- Holds a toy's on-off slide switch in its box from behind.
- Datum: the middle of the box's rear opening; x along the switch, y up, z forward into the box.
- Box: 17.1 × 5.4 mm at the opening.
- Switch: body 11 × 5 mm, rear face at z 3.5. Three pins, 3 mm apart along x and 1 mm wide in y, reach back to z 1.3.
- Two plastic studs, 1.6 mm in diameter, stand at x ±13.5.
- Two 1.1 mm wires leave the pins to the rear, toward +x.
- Room in height: 5.6 mm, between a motor pocket and a battery cover.
- Load: a finger slides the knob with about 2 N; 850 mm drops.
- Fitted at the factory and never opened. 50,000 a year.

The switch has to be held forward without touching its pins. Two lips, 1.2 mm thick and 11 mm long, reach into the box above and below the pins and end 0.1 mm behind the switch's body. The 2.6 mm channel between them leaves the soldered pins free.

Behind the lips the cap bulges 3 mm to the rear, with the channel running on inside it, so the wires can turn toward +x. A slot of 4.6 × 2.4 mm lets both wires out.

Ears 1.5 mm thick carry 1.8 mm holes for the studs, whose ends are melted over. The switch needs no service, so this saves two screws.

The cap is 5.2 mm high, which leaves 0.2 mm to each neighbour in the 5.6 mm gap. ABS matches its light duty. Lips, channel, slot and holes all draw along z, so the mould is a plain two-part one.

The model, in CadQuery:

```python
"""Power switch cap."""

import cadquery as cq

WALL = 1.5
DRAFT = 2
BORE_DRAFT = 0.5
ROUND = 0.5  # on edges and in corners
LEAD = 0.4  # lead-in chamfers
STUD_HOLE_D = 1.8
POWER = (11, 5, 5)  # body: length, height, depth
POWER_BOX_FRONT = 10
POWER_STUD_X = 13.5
PLATE_T = 1.2
POWER_CAP, POWER_CAP_L, POWER_CAP_REAR, POWER_CAP_HOLE = (22.6, 5.2), 31.4, -3, (7.4, 4.6, 2.4)


def pair(x, y):
    return [(x, y), (-x, y)]


def square_feature(width, height, start, end, angle=DRAFT):
    """Rectangular pad or pocket, of that size at the start."""
    return cq.Workplane("XY", origin=(0, 0, start)).rect(width, height).extrude(end - start, taper=angle)


def bore(d, mouth, floor, at):
    """Round seats with a lead-in at the mouth."""
    plane = cq.Workplane("XY", origin=(0, 0, mouth)).pushPoints(at)
    lead = LEAD if floor > mouth else -LEAD
    seats = plane.circle(d / 2).extrude(floor - mouth, taper=BORE_DRAFT)
    lead_ins = plane.circle((d + LEAD) / 2).extrude(lead, taper=30)
    return seats, lead_ins


length, height = POWER_CAP
channel = height - 2.6

cap = square_feature(POWER_CAP_L, height, 0, -WALL)
cap = cap.union(square_feature(length, height, 0, POWER_CAP_REAR).faces("<Z").edges().fillet(ROUND))
# Two lips that hold the switch forward
cap = cap.union(
    square_feature(POWER[0], height - 0.2, 0, POWER_BOX_FRONT - WALL - POWER[2] - 0.1, angle=BORE_DRAFT)
)
cap = cap.cut(
    square_feature(
        length - 2 * PLATE_T,
        channel,
        POWER_BOX_FRONT - WALL - POWER[2],
        POWER_CAP_REAR + PLATE_T,
        angle=BORE_DRAFT,
    )
)
cap = cap.cut(
    cq.Workplane("XY", origin=(POWER_CAP_HOLE[0], 0, POWER_CAP_REAR))
    .slot2D(*POWER_CAP_HOLE[1:])
    .extrude(PLATE_T, taper=DRAFT)
)
for tool in bore(STUD_HOLE_D, 0, -WALL, pair(POWER_STUD_X, 0)):
    cap = cap.cut(tool)

result = cap
```
